This plate lies on the arm roots of a quadcopter and carries the electronics. Datum: aircraft centre, nose toward -y.

From below, M3 screws arrive at (±9, ±7.5) and (±21, 0) and must be held without a spanner. Others pass through to posts at (±14.5, ±26) and (±14.5, 72.5). The circuit boards stand above on four M3 countersunk screws, heads 6.72 mm across, at (±15.25, ±15.25). An arm must slide out sideways beneath the plate with the boards still in place. A 37 g video unit, 44 x 38 mm, sits on a tray between the middle and rear posts.

A 400 N blow at a motor loads the innermost arm screw with about 1.7 kN.

We build 100 a year and stock no carbon-fibre plate.

The underside must be smooth where the arms slide, and the arm screws need captive threads. I use 2 mm phenolic laminate, routed and countersunk.

The four board screws go in from below. Their countersinks are 6.8 mm across and 1.8 mm deep, which puts the heads just under the surface and leaves only 0.2 mm of straight hole. A thin nut on top locks each screw, so it stays put when an arm comes out.

Six 4.2 mm holes take broaching press nuts for the arm screws. The side nuts lie 4.5 mm from the edge, so the knurl does not split the laminate. At 1.7 kN, a 5.56 mm nut flange bears on 10.4 mm², or about 163 MPa. That is near the laminate's limit and must be tested.

The plate is nearly 54 mm wide over the arms and narrows behind them. It ends at y = 77, leaving 2.9 mm behind the rear post holes. A vent in the middle and two windows at the tail save weight. Outer rims are chamfered 0.3 mm.

The model, in FreeCAD:

```python
"""Middle plate. Lies turned over: its countersinks face the arms."""

import math

import FreeCAD as App
import Part
from FreeCAD import Vector

MIDDLE_T = 2
M3_HOLE = 3.2
PRESS_NUT_HOLE = 4.2
POST_X = 14.5
POST_Y = 26
TAIL_Y = 72.5
SIDE_SCREW_X = 21
ROOT_SCREW = (9, 7.5)
STACK = 30.5  # the standard flight stack square
FLUSH_SINK = 1.8  # the stack screws' heads lie flush over the arms, so that an arm slides out
PLATE_CHAMFER = 0.3
MIDDLE_EDGE = [(6, -22, 3), (10.5, -31, 4), (19, -31, 4), (22, -22, 10), (27, -15.5, 2), (25.3, 0, 40), (27, 15.5, 2), (22, 22, 10), (18, 33, 15), (13.5, 52, 25), (18.6, 64, 6), (18.6, 77, 4), (11, 77, 4), (6, 71, 5)]
MIDDLE_WINDOWS = [[(3, 57, 1), (9, 57, 1), (10.5, 66, 1), (3, 66, 1)]]
MIDDLE_VENT = [(0, -5.5, 1.5), (4.5, 0, 1.5), (0, 5.5, 1.5)]
CORNERS = [(1, -1), (1, 1), (-1, 1), (-1, -1)]  # front left, rear left, rear right, front right


def rounded(corners):
    """A face through (x, y, radius) corners."""
    points = [Vector(x, y, 0) for x, y, _ in corners]
    arcs = []
    for i, (x, y, radius) in enumerate(corners):
        corner = points[i]
        back = (points[i - 1] - corner).normalize()
        ahead = (points[(i + 1) % len(points)] - corner).normalize()
        half_angle = back.getAngle(ahead) / 2
        reach = radius / math.tan(half_angle)
        inward = (back + ahead).normalize()
        middle = corner + inward * (radius / math.sin(half_angle) - radius)
        arcs.append((corner + back * reach, middle, corner + ahead * reach))
    edges = []
    for i, (start, middle, end) in enumerate(arcs):
        edges.append(Part.LineSegment(arcs[i - 1][2], start).toShape())
        edges.append(Part.Arc(start, middle, end).toShape())
    return Part.Face(Part.Wire(edges))


def mirrored(corners):
    return [(-x, y, r) for x, y, r in reversed(corners)]


def whole(half):
    """A left half and its mirror image, as one list of corners."""
    return half + mirrored([c for c in half if c[0]])


def paired(windows):
    return [side for window in windows for side in (window, mirrored(window))]


def pair(x, y):
    return [(x, y), (-x, y)]


def four(x, y):
    return [(sx * x, sy * y) for sx, sy in CORNERS]


POSTS = four(POST_X, POST_Y)
TAIL_POSTS = pair(POST_X, TAIL_Y)
STACK_SCREWS = four(STACK / 2, STACK / 2)
ARM_SCREWS = four(*ROOT_SCREW) + pair(SIDE_SCREW_X, 0)

MIDDLE_HOLES = {M3_HOLE: POSTS + TAIL_POSTS + STACK_SCREWS, PRESS_NUT_HOLE: ARM_SCREWS}
MIDDLE_CUTS = paired(MIDDLE_WINDOWS) + [whole(MIDDLE_VENT)]


def rims(plate):
    """The outer edges of a plate's two faces."""
    return [e for e in plate.Edges if e.BoundBox.ZLength < MIDDLE_T / 2]


plate = rounded(whole(MIDDLE_EDGE)).extrude(Vector(0, 0, MIDDLE_T))
plate = plate.makeChamfer(PLATE_CHAMFER, rims(plate))

for window in MIDDLE_CUTS:
    plate = plate.cut(rounded(window).extrude(Vector(0, 0, MIDDLE_T)))

for diameter, places in MIDDLE_HOLES.items():
    for x, y in places:
        plate = plate.cut(Part.makeCylinder(diameter / 2, MIDDLE_T + 2, Vector(x, y, -1)))

for x, y in STACK_SCREWS:
    sink = Part.makeCone(M3_HOLE / 2, M3_HOLE / 2 + FLUSH_SINK, FLUSH_SINK, Vector(x, y, MIDDLE_T - FLUSH_SINK))
    plate = plate.cut(sink)

result = plate
Part.show(result)
```
